In a microrobot driven at up to 1,925 V, each actuator's fixed end cap is the common return. Its frame is laser-cut with charred edges and counts as a conductor. This part goes between the two.

- It is glued to the frame's back plate on one face and to the cap on the other, and carries the actuator's push and pull of up to 1 N at 330 Hz.
- The cap is a rounded slot shape, 6.2 mm wide and 5.8 mm high, on the same centre as the plate. The part should not show beyond it.
- The back plate is 2.48 mm wide and fills the space between the frame's side walls, whose edges end flush with its front face.
- A locating key, 0.75 mm high and 0.13 mm thick, passes through upright, 0.04 mm to one side of the centre. It sets the part's position and angle.
- Length along the actuator is scarce.
- Quantity: 40 a year.

G10 laminate insulates, stays flat and glues well, and 0.13 mm of it takes little of the actuator's length. It is laser-cut from sheet, which chars its rim and slot as it does the frame's edges. As cut, this char would bridge the 0.13 mm between cap and back plate. So before the part is glued, rim and slot are scraped back to pale laminate and wiped with alcohol, and a megohmmeter must show no path from face to face. The key is laser-cut from the same laminate and runs from plate to cap, so its designer is asked to have its edges scraped, wiped and checked from end to end as well.

The part is 4 × 6.6 mm and lies across the side walls' edges as well as the back plate. The actuator goes in through windows in the side walls, 6.7 mm high, which leaves the part 0.05 mm above and below. Even if holes in the plate take a quarter of the 16 mm² that it shares with the part, 1 N makes about 0.08 MPa in the glue. Corners of 0.6 mm radius begin only at the side walls' outer faces, so they uncover nothing; square ones would stick out 0.2 mm further past the cap's round ends.

The slot for the key is 0.16 mm wide and 0.91 mm long with its round ends. This leaves 0.03 mm across the key's thickness for glue, while the straight part of the slot matches the key's height. The slot sits 0.04 mm off centre with the key, so the part has a right and a wrong way round.

The size comes from the full 1,925 V. If a live lead touches the frame, that voltage stands between frame and cap. Beside a part kept within the back plate's edges, the 0.14 mm of air under the cap's overhang would spark over at about 1.1 kV. So the part reaches 0.6 mm past the side walls and 0.4 mm past the cap's top and bottom. The shortest way round it is there, 0.4 + 0.14 = 0.54 mm, and that much air holds about 2.7 kV in an even field, though less at sharp edges. The part shows at the cap's top and bottom, against the brief, and the lead engineer is asked to accept this: one hidden under the cap would leave only 0.14 mm of air at the cap's edge. The larger outline does not help in the slot, where plate and cap also lie 0.14 mm apart. There epoxy must fill every gap round the key: at 15 kV/mm it holds about 2.1 kV, where air holds only 1.1 kV. Once all is glued, frame to cap must be tested at 1,925 V, with the current limited.

The model, in CadQuery:

```python
"""Insulator, drawn flat: x across the frame, y up, z from the back plate toward the cap. The origin is the plate's centre, on the face glued to it."""

import math

import cadquery as cq

CARBON = 0.16
SKIN = 0.07
GLASS = 0.13
MAIN_FILM = 0.1  # polyimide in the main linkage, where it buckles at 1.6 N, 1.8 times its load at full stroke
BOND = 0.012  # the sheet adhesive or glue between two layers
MAIN_LAMINATE = MAIN_FILM + 2 * (BOND + SKIN)
FRAME_W = 2.8
INSIDE_W = FRAME_W - 2 * CARBON
INSULATOR_W, INSULATOR_H = 4.0, 6.6  # 0.6 past the side walls and 0.4 past the cap's top and bottom, against sparks round the rim
YOKE_R = 0.6
TONGUE_SLOT = GLASS + 0.03
KEY_W = 0.75  # the tenon that centres and clocks a cap
MAIN_GAPS = (1.5, 1.2, 0.3)
LINK_SEAT = 0.4  # stands the main linkage off the side frame, so that its coupler lies near the roll's axis
STROKE_Y = -INSIDE_W / 2 + LINK_SEAT + 2 * BOND + MAIN_LAMINATE / 2
CRANK = 0.5
BIAS = 10  # the wing rests so far from mid-stroke, since the roll only lengthens


def stagger(gaps):
    """How far the drive flexure lies outward of the ground flexure. The coupler then leans with the crank, and the load doesn't gather the bend at one edge."""
    return (gaps[0] - gaps[1]) / 2


def drive_pivot(gaps, crank, angle):
    x, a = stagger(gaps), math.radians(angle)
    return cq.Vector(x * math.cos(a) - crank * math.sin(a), x * math.sin(a) + crank * math.cos(a))


MAIN_PIVOT = drive_pivot(MAIN_GAPS, CRANK, BIAS)
MAIN_TONGUE_Y = STROKE_Y + MAIN_PIVOT.y + MAIN_LAMINATE / 2 + BOND + GLASS / 2


def key_slot(width):
    """Takes the key or the main tongue; all these slots lie on one line."""
    return (
        cq.Workplane("XY")
        .center(MAIN_TONGUE_Y, 0)
        .slot2D(width + TONGUE_SLOT, TONGUE_SLOT, 90)
        .extrude(GLASS)
    )


# Holds the fixed cap off the conducting frame; rim and slot are scraped free of char before it is glued
insulator = (
    cq.Workplane("XY")
    .rect(INSULATOR_W, INSULATOR_H)
    .extrude(GLASS)
    .edges("|Z")
    .fillet(YOKE_R)
    .cut(key_slot(KEY_W))
)

result = insulator
```
